This housing carries a robot's tilting hand on its forearm. Measure from the wrist centre: x back along the forearm, y to the right.

The roll reducer's face is at x = 272, with a 177 rim to centre on and twelve M10 threads on 158. The tilt reducer's face is at y = 62, with an 86 pilot and nine M12 screws on 118. On the left the hand turns on a 60 mm journal from y = -66 to -44.5, in a 60 x 85 x 13 bearing behind a 60 x 85 x 8 seal. The journal is hollow, with a 52 bore from y = -51.5 to its end.

Inside, a shaft along x has 50 x 80 x 16 bearings starting at 61.5 and 255.5. A cross shaft on y has a 20 x 42 x 12 bearing from -37.5 to -49.5. Bevel gears up to 74 across run in grease at the centre. The gauge that sets the roll joint to zero spans two 6 mm holes on the right, level with the x axis: this housing's at x = 262 and the forearm's at x = 357.

Folded back, the hand's rim passes 59 above and below the x axis near x = 155. Peak torques are 3,500 N m about x and 2,800 about y. 3,000 a year.

Two crossed bores full of gears, inside a waisted neck, suit a cored casting. It is ductile iron, sand-cast, then machined at its seats and joint faces.

A collar 206 across takes the roll reducer. Its twelve screws enter from the front, through 40 mm of iron. The neck narrows to about 110 across, and flats at 54 from the axis clear the folded hand by 5 mm. Left round, the neck would be about 60 in radius there and would touch it. With an 84 bore the neck has about 90,000 mm³ of section, so 2,800 N m gives 31 MPa.

An 86 bore from the right makes room for the bevel gears and takes the tilt reducer's pilot. On the left, seal and large bearing share a ring-shaped seat round a 50 mm boss. The boss holds the cross shaft's bearing partly inside the large one, which keeps the wrist narrow. The shaft's two bearings along x have sliding seats, so end play can be set from the rear.

The part in FreeCAD (millimetres):

```python
"""Wrist body."""

import math

import FreeCAD as App
import Part
from FreeCAD import Vector

FOREARM = 1280
STOCK = 3  # on machined faces of castings
RING_TIGHT = 0.006  # a bearing's k5 journal is so much over its size, and its K7 seat so much under
RING_FREE = 0.016  # the G6 seat of an outer ring that floats is so much over
SHIM = 0.5  # picked from 0.3 to 0.7 when the gears are set
BEARINGS = {"6004": (20, 42, 12), "6010": (50, 80, 16), "6912": (60, 85, 13)}
GLAND_WIDE = 4
GLAND_DEEP = 2.4
LEAD_IN = 0.6


def polar(radius, angle):
    return radius * math.cos(math.radians(angle)), radius * math.sin(math.radians(angle))


def ring(pcd, count, first=0, each=(0,)):
    """Spots on a bolt circle: count groups, with a spot at each of these angles from a group's middle."""
    return [polar(pcd / 2, first + 360 * k / count + a) for k in range(count) for a in each]


RACE = 178  # the case's bore
RV_GAP = 0.5  # between the carrier's rim and the case, closed by the reducer's lip seal
BIG_HEEL, SMALL_HEEL = 61, 37
J4_CARRIER = -1008
WRIST_REAR, COLLAR_R, COLLAR_FRONT, WRIST_HALF, NECK_FLAT = FOREARM + J4_CARRIER, 103, 232, 62, 54
BEVEL_ROOM, NECK_BORE = 86, 76
WRIST_LEFT = -65.5
FORK_BEARING = WRIST_LEFT + 8  # DIN 3760
FORK_FLOOR = FORK_BEARING + BEARINGS["6912"][2]
CROSS_BOSS, CROSS_BOSS_FACE = 50, -51  # holds the cross shaft's bearing partly inside the large one
SMALL_BACK = SMALL_HEEL + SHIM
BIG_BACK = BIG_HEEL + SHIM
WRIST_DRAIN = Vector(160, 60.5, 0)
QUILL_PLAY = 0.05  # its end play, set by the shim behind the rear bearing


def outline(*corners):
    """A face through corners (u, v) or (u, v, radius)."""
    bends = []
    for i, (u, v, *radius) in enumerate(corners):
        corner = Vector(u, v, 0)
        if not radius:
            bends.append((corner, None, corner))
            continue
        r = radius[0]
        before, after = corners[i - 1], corners[(i + 1) % len(corners)]
        back = (Vector(before[0], before[1], 0) - corner).normalize()
        onward = (Vector(after[0], after[1], 0) - corner).normalize()
        half = back.getAngle(onward) / 2
        start = corner + back * (r / math.tan(half))
        middle = corner + (back + onward).normalize() * (r / math.sin(half) - r)
        end = corner + onward * (r / math.tan(half))
        bends.append((start, middle, end))
    edges = []
    for (start, middle, end), following in zip(bends, bends[1:] + bends[:1]):
        if middle is not None:
            edges.append(Part.Arc(start, middle, end).toShape())
        edges.append(Part.LineSegment(end, following[0]).toShape())
    return Part.Face(Part.Wire(edges))


def turned(profile, axis):
    """Revolves a profile of (radius, level) or (radius, level, fillet) about the axis."""
    if axis == "X":
        face = outline(*[(level, r, *fillet) for r, level, *fillet in profile])
        return face.revolve(Vector(0, 0, 0), Vector(1, 0, 0), 360)
    face = outline(*[(-r, level, *fillet) for r, level, *fillet in profile])
    return face.revolve(Vector(0, 0, 0), Vector(0, 1, 0), 360)


def seat(axis, mouth, floor, d, fit=False, island=0):
    """A round cut from mouth to floor. island: left standing; fit: finished, with a lead-in."""
    way = 1 if mouth > floor else -1
    r = d / 2
    lead = [(r, mouth - way * LEAD_IN), (r + LEAD_IN, mouth)] if fit else [(r, mouth)]
    return turned([(island / 2, floor), (r, floor), *lead, (island / 2, mouth)], axis)


def tip(d):
    """The length of a 140 degree drill's point."""
    return d / 2 / math.tan(math.radians(70))


def tapped(d, pitch, deep):
    """A tapped hole down from y = 0, with the drill going two pitches deeper."""
    drill, full = d - pitch, deep + 2 * pitch
    return turned([(0, 0), (d / 2, 0), (d / 2, -deep), (drill / 2, -deep), (drill / 2, -full), (0, -full - tip(drill))], "Y")


# skin of the casting
skin = turned([(0, 0), (53, 0), (56, 105, 100), (66, COLLAR_FRONT - 3, 3), (COLLAR_R - 6, COLLAR_FRONT - 2, 7),
               (COLLAR_R - 5, 246), (COLLAR_R, 250, 3), (COLLAR_R, WRIST_REAR + 4 + STOCK), (0, WRIST_REAR + 4 + STOCK)], "X")
for side in (-1, 1):  # flats that let the hand fold back
    flat = outline((20, side * NECK_FLAT), (200, side * NECK_FLAT, 30), (224, side * 70), (20, side * 70))
    flat.rotate(Vector(0, 0, 0), Vector(1, 0, 0), 90)
    flat.translate(Vector(0, -60, 0))
    skin = skin.cut(flat.extrude(Vector(0, 120, 0)))
head = turned([(0, WRIST_LEFT - STOCK), (55, WRIST_LEFT - STOCK), (59, 14, 15), (74, 30, 6),
               (74, WRIST_HALF + STOCK), (0, WRIST_HALF + STOCK)], "Y")
skin = skin.fuse(head).removeSplitter()

# core through the neck
core = turned([(0, 0), (NECK_BORE / 2 - STOCK, 0), (NECK_BORE / 2 - STOCK, 80), (42, 86), (42, WRIST_REAR - 27),
               (37, WRIST_REAR - 21), (37, WRIST_REAR + 50), (0, WRIST_REAR + 50)], "X")

quill_seat = BEARINGS["6010"][1] + RING_FREE
seats = [
    # rear face
    seat("X", WRIST_REAR + 4 + STOCK, WRIST_REAR + 4, 2 * COLLAR_R + 4),
    # J4 carrier seat
    seat("X", WRIST_REAR + 4, WRIST_REAR, RACE - 2 * RV_GAP, fit=True),
    # rear quill bearing seat, with an O-ring recess at its mouth
    seat("X", WRIST_REAR, WRIST_REAR - GLAND_DEEP, quill_seat + 2 * GLAND_WIDE),
    seat("X", WRIST_REAR - GLAND_DEEP, WRIST_REAR - 28, quill_seat, fit=True),
    # front quill bearing seat
    seat("X", BIG_BACK + 28, BIG_BACK - QUILL_PLAY, quill_seat, fit=True),
    # room for the mitre gear
    seat("X", BIG_BACK - QUILL_PLAY, 24, NECK_BORE),
    # back of the collar
    seat("X", COLLAR_FRONT - 5, COLLAR_FRONT, 2 * COLLAR_R + 4, island=140),
    # J5 carrier face and its O-ring groove
    seat("Y", WRIST_HALF + STOCK, WRIST_HALF, 152),
    seat("Y", WRIST_HALF, WRIST_HALF - GLAND_DEEP, 134 + 2 * GLAND_WIDE, island=134),
    # bevel room
    seat("Y", WRIST_HALF, -SMALL_BACK, BEVEL_ROOM, fit=True),
    # cross shaft bearing seat
    seat("Y", -SMALL_BACK, -SMALL_BACK - BEARINGS["6004"][2], BEARINGS["6004"][1] - RING_TIGHT, fit=True),
    # left face
    seat("Y", WRIST_LEFT - STOCK, WRIST_LEFT, 116),
    # boss face
    seat("Y", WRIST_LEFT, CROSS_BOSS_FACE, CROSS_BOSS + 10),
    # seat for lip seal and fork bearing
    seat("Y", WRIST_LEFT, FORK_FLOOR, BEARINGS["6912"][1] - RING_TIGHT, fit=True, island=CROSS_BOSS),
    # relief for its inner ring
    seat("Y", FORK_FLOOR, FORK_FLOOR + 0.5, 76, island=CROSS_BOSS),
    # shaft passage
    seat("Y", CROSS_BOSS_FACE, -49, 37),
]

# mastering hole, reamed
mastering = turned([(0, 0), (3, 0), (3, -12), (0, -12 - tip(5.85))], "Y")
holes = [mastering.translated(Vector(WRIST_REAR - 10, COLLAR_R + 1, 0))]

# M10 clearance for the J4 carrier's screws
for y, z in ring(158, 12, 15):
    holes.append(Part.makeCylinder(10.5 / 2, WRIST_REAR - COLLAR_FRONT + 0.5, Vector(COLLAR_FRONT - 0.5, y, z), Vector(1, 0, 0)))

# grease port M10x1 in a cast face, for a fitting that seals in its thread
drain_mouth = WRIST_DRAIN + Vector(0, 1, 0)
holes.append(tapped(10, 1, 13).translated(drain_mouth))
holes.append(Part.makeCylinder(7 / 2, 21, drain_mouth, Vector(0, -1, 0)))

# M12 threads for the J5 carrier's screws
thread = tapped(12, 1.75, 19.5)
for x, z in ring(118, 3, 60, each=(-20, 0, 20)):
    holes.append(thread.translated(Vector(x, WRIST_HALF, z)))

casting = skin.cut(core)
casting = casting.cut(seats).removeSplitter()
casting = casting.cut(holes).removeSplitter()

result = casting
Part.show(result)
```
